Two magnet rings at the tail of a motor shaft tell the drive its speed and rotor position. One part carries both, and their poles must stay in line with the rotor's. Distances run rearward from the shaft's shoulder.

- Shaft tail: 21.98 mm across, 11 mm long, with an M6 thread in its end. A 4 mm pin stands out of it, 3 mm from the shoulder and in line with a pole change of the rotor.
- Speed ring: 49 mm outside, 41 mm bore, from 5 to 13 mm.
- Position ring: 46 mm outside, 32 mm bore, 3 mm thick, front face at 16 mm. Its sensors sit behind it and must not see the speed ring's field.
- Both rings are glued, and each has a flat in its bore, 1 mm deep, that marks a pole change.
- 2,000 rpm with fast reversals, up to 120 °C.
- The yearly need is 3,000.

The sensors need a screen between the two magnets, so the hub is steel and has a 3 mm flange, 46 mm across, from 13 to 16 mm. The speed ring stops against its front and the position ring against its back.

The 22 H7 bore is 12 mm deep for a tail of 11 mm, so the hub always seats on the shoulder. A 6 mm wall behind it takes the M6 centre screw. A slot of 4.1 mm fits over the pin. Its play of 0.05 mm each way at 11 mm radius is about 0.26° of turn.

Both ring seats are 0.06 mm under the rings' bores, for the glue, and have a flat in line with the slot. Free-cutting steel suits a part that is nearly all turning. Bore and speed-ring seat are turned in one chucking, so they run true. Slot and flats are milled in one set-up, so they stay in line. Blackening protects it.

The model, in FreeCAD:

```python
"""Feedback hub.

z = 0 is the face on the shaft's shoulder, and z points forward: the brief's rearward distances are negative here.
The tacho ring is the speed ring, and the sensor ring is the position ring.
"""

import FreeCAD as App
import Part
from FreeCAD import Vector

SEAM = 0.5  # chamfer at the open end of each ring seat
LEAD_IN = 0.8
CLEAR = {2.5: 2.9, 3: 3.4, 4: 4.5, 5: 5.5, 6: 6.6, 8: 9}  # clearance holes
TAIL_D = 22
TAIL_THREAD = 6
TACHO_RING_BORE = 41
HUB_L = 18
HUB_NECK_Z = -13
HUB_WALL_T = 6
HUB_SLOT_W, HUB_SLOT_L, RING_FLAT = 4.1, 5.6, 1
HUB_FLANGE_D, HUB_FLANGE_T = 46, 3  # the flange screens the position ring's sensors from the speed ring
SENSOR_RING_BORE = 32
GLUE_PLAY = 0.06


def half_section(outline):
    """The face to revolve about z, from (diameter, z)."""
    points = [Vector(d / 2, 0, z) for d, z in outline]
    return Part.Face(Part.makePolygon(points + points[:1]))


HUB_BACK_Z, HUB_FLOOR_Z = HUB_NECK_Z - HUB_FLANGE_T, HUB_WALL_T - HUB_L
HUB_FRONT = [(TACHO_RING_BORE - GLUE_PLAY - 2 * SEAM, 0), (TACHO_RING_BORE - GLUE_PLAY, -SEAM), (TACHO_RING_BORE - GLUE_PLAY, HUB_NECK_Z), (HUB_FLANGE_D, HUB_NECK_Z)]
HUB_REAR = [(SENSOR_RING_BORE - GLUE_PLAY - 2 * SEAM, -HUB_L), (SENSOR_RING_BORE - GLUE_PLAY, SEAM - HUB_L), (SENSOR_RING_BORE - GLUE_PLAY, HUB_BACK_Z), (HUB_FLANGE_D, HUB_BACK_Z)]
HUB_BORE = [(TAIL_D + 2 * LEAD_IN, 0), (TAIL_D, -LEAD_IN), (TAIL_D, HUB_FLOOR_Z)]
TACHO_FLAT_Y, SENSOR_FLAT_Y = ((bore - GLUE_PLAY) / 2 - RING_FLAT for bore in (TACHO_RING_BORE, SENSOR_RING_BORE))

# the centre screw clamps it to the shaft's shoulder; its slot takes the shaft's pin, and a flat in line with it clocks each magnet ring
section = half_section([*HUB_FRONT, *HUB_REAR[::-1], (CLEAR[TAIL_THREAD], -HUB_L), (CLEAR[TAIL_THREAD], HUB_FLOOR_Z), *HUB_BORE[::-1]])
hub = section.revolve(Vector(0, 0, 0), Vector(0, 0, 1), 360)
for y, z in ((TACHO_FLAT_Y, HUB_NECK_Z), (SENSOR_FLAT_Y, HUB_BACK_Z - HUB_L)):
    hub = hub.cut(Part.makeBox(HUB_FLANGE_D, 2 * RING_FLAT, HUB_L, Vector(-HUB_FLANGE_D / 2, y, z)))

slot_r = HUB_SLOT_W / 2
left, right = Vector(-slot_r, 0, slot_r - HUB_SLOT_L), Vector(slot_r, 0, slot_r - HUB_SLOT_L)
slot_end = Part.Arc(left, Vector(0, 0, -HUB_SLOT_L), right).toShape()
slot_sides = Part.makePolygon([right, Vector(slot_r, 0, HUB_SLOT_L), Vector(-slot_r, 0, HUB_SLOT_L), left])
slot = Part.Face(Part.Wire([slot_end, *slot_sides.Edges])).extrude(Vector(0, HUB_FLANGE_D / 2, 0))
hub = hub.cut(slot).removeSplitter()

result = hub
Part.show(result)
```
